- Drives the hollow input of a robot's base reducer from a motor set to one side.
- Datum: end face of the reducer's input sleeve, on the turning axis.
- Sleeve: 70 mm outside, 44 mm bore, six M5 threads 12 mm deep on a 57 mm circle.
- Mating pinion: module 2, 22 teeth, 20° pressure angle, 103 mm from the axis.
- A fixed-length cable tube, 40 mm across, passes through the middle.
- Room: a greased chamber 174 mm across, whose ceiling is 22 mm above the datum.
- Torque: the robot's 1,200 N m peak through 32.5:1 is 37 N m here, at up to 1,083 rpm, in both directions.
- The shop hobs and hardens, but can't grind teeth. Hardening distortion must not make the pair bind.
- 25 a year.

A centre distance of 103 mm at module 2 leaves 81 teeth for the wheel, 166 mm over the tips, so it clears the chamber by 4 mm. The face is 18 mm wide. The tooth load is only 37/0.081 = 457 N, so 16MnCr5 is case-hardened for wear more than for strength.

The flanks stay as hobbed. Each tooth is cut 0.09 mm thin, which with an equal pinion lets the centres close by 0.25 mm before the teeth bind. The register that fits 2 mm over the sleeve is ground after hardening, because it sets how true the teeth run.

A 44 mm bore continues the sleeve's and leaves 2 mm round the cable tube. The six screw heads sit in a 6 mm deep recess, with 10 mm of steel beneath them, so nothing stands above the teeth.

The part in CadQuery (millimetres):

```python
"""Turret wheel."""

from math import acos, cos, pi, radians, sin, tan
import cadquery as cq

CLEAR = {3: 3.4, 4: 4.5, 5: 5.5, 6: 6.6, 8: 9, 10: 11, 12: 13.5, 16: 17.5}  # ISO 273, medium
LEAD_IN = 0.5

A1_REDUCER_SLEEVE = 70
A1_REDUCER_HOLLOW = 44
A1_MODULE = 2
A1_WHEEL = 81
A1_FACE = 18
A1_WHEEL_CIRCLE = 57

PRESSURE_ANGLE = 20
BACKLASH = 0.045


def half_tooth(radius, module, teeth, backlash=BACKLASH):
    """Half the angle that an involute tooth fills at that radius."""
    base, involute = module * teeth / 2 * cos(radians(PRESSURE_ANGLE)), lambda a: tan(a) - a
    return (pi / 2 - backlash) / teeth + involute(radians(PRESSURE_ANGLE)) - involute(acos(min(1, base / radius)))


def spur(module, teeth, plane):
    """A wheel's outline, with a gap on x. The flanks are left as hobbed, without the gear grinder's pass after hardening"""
    root, tip = module * (teeth / 2 - 1.25), module * (teeth / 2 + 1)
    low = max(root, module * teeth / 2 * cos(radians(PRESSURE_ANGLE)))
    middle = (low + tip) / 2

    def at(r, k, hand):
        a = 2 * pi * (k + 0.5) / teeth + hand * half_tooth(r, module, teeth)
        return r * cos(a), r * sin(a)

    outline = plane.moveTo(*at(root, 0, -1))
    for k in range(teeth):
        outline = (
            outline.threePointArc(at(middle, k, -1), at(tip, k, -1))
            .threePointArc(at(tip, k, 0), at(tip, k, 1))
            .threePointArc(at(middle, k, 1), at(root, k, 1))
            .threePointArc(at(root, k + 0.5, 0), at(root, k + 1, -1))
        )
    return outline.close()


wheel = spur(A1_MODULE, A1_WHEEL, cq.Workplane("XY", origin=(0, 0, -2))).extrude(A1_FACE)

# A seat with its lead-in
wheel = (
    wheel.faces("<Z").workplane(origin=(0, 0, 0))
    .hole(A1_REDUCER_SLEEVE + 0.02, 2)
    .faces("<Z").edges(cq.selectors.NearestToPointSelector((0, 0, -2)))
    .chamfer(LEAD_IN)
)

# Bore and screw head recess
wheel = (
    wheel.faces(">Z").workplane(origin=(0, 0, 0))
    .cboreHole(A1_REDUCER_HOLLOW, A1_WHEEL_CIRCLE + 13, 6)
)

# Clearance holes for cap screws
wheel = (
    wheel.faces(">Z").workplane(origin=(0, 0, 0))
    .polarArray(A1_WHEEL_CIRCLE / 2, 0, 360, 6)
    .hole(CLEAR[5])
)

result = wheel
```
